- Turns insulating tape from its reel toward a copper bar while both circle the bar.
- Datum: underside of the 3 mm carrier plate, at the guide's 9 mm hole, 59 mm from the bar's axis.
- The tape is 25 mm wide and comes off the reel at 40 to 65 mm above the datum.
- The bar's girth is 160 mm, and each turn must advance by half the tape's width.
- The carrier turns at 150 rpm. Pull on the tape is light, from a felt brake on the reel.
- The tape's edge and face must not be scratched.
- The guide's direction is set by hand when the head is built.
- 1,200 a year.

Half a tape width on 160 mm of girth is a slope of 12.5 / 160, or 4.5°. If the guide leans by that angle, the tape leaves it already lying along its helix.

An 8 mm stainless rod with one bend does this. It does not rust against the tape, and polishing gives a smooth surface to slide on. The foot is straight for 34 mm and threaded M8, so thin nuts on both sides of the plate clamp it at any direction. The bend, on a 40 mm radius, ends 30 mm above the datum, well below the tape. The slanted leg runs on for 44 mm to a height of 74 mm, 9 mm past the tape's upper edge.

The part in build123d (millimetres):

```python
"""Tape guide. The tape runs from its reel round the slanted leg, which lays it on the bar at the helix angle."""

from build123d import *

TAPE_ANGLE = 4.5
GUIDE_D, GUIDE_FOOT, GUIDE_LEGS, GUIDE_BEND = 8, -7, (34, 44), 40

with BuildPart() as part:
    with BuildLine(Plane.XZ):
        stem = Line((0, GUIDE_FOOT), (0, GUIDE_FOOT + GUIDE_LEGS[0]))
        bend = JernArc(stem @ 1, stem % 1, GUIDE_BEND, -TAPE_ANGLE)
        PolarLine(bend @ 1, GUIDE_LEGS[1], 90 - TAPE_ANGLE)
    with BuildSketch(Plane.XY.offset(GUIDE_FOOT)):
        Circle(GUIDE_D / 2)
    sweep()

result = part.part
```
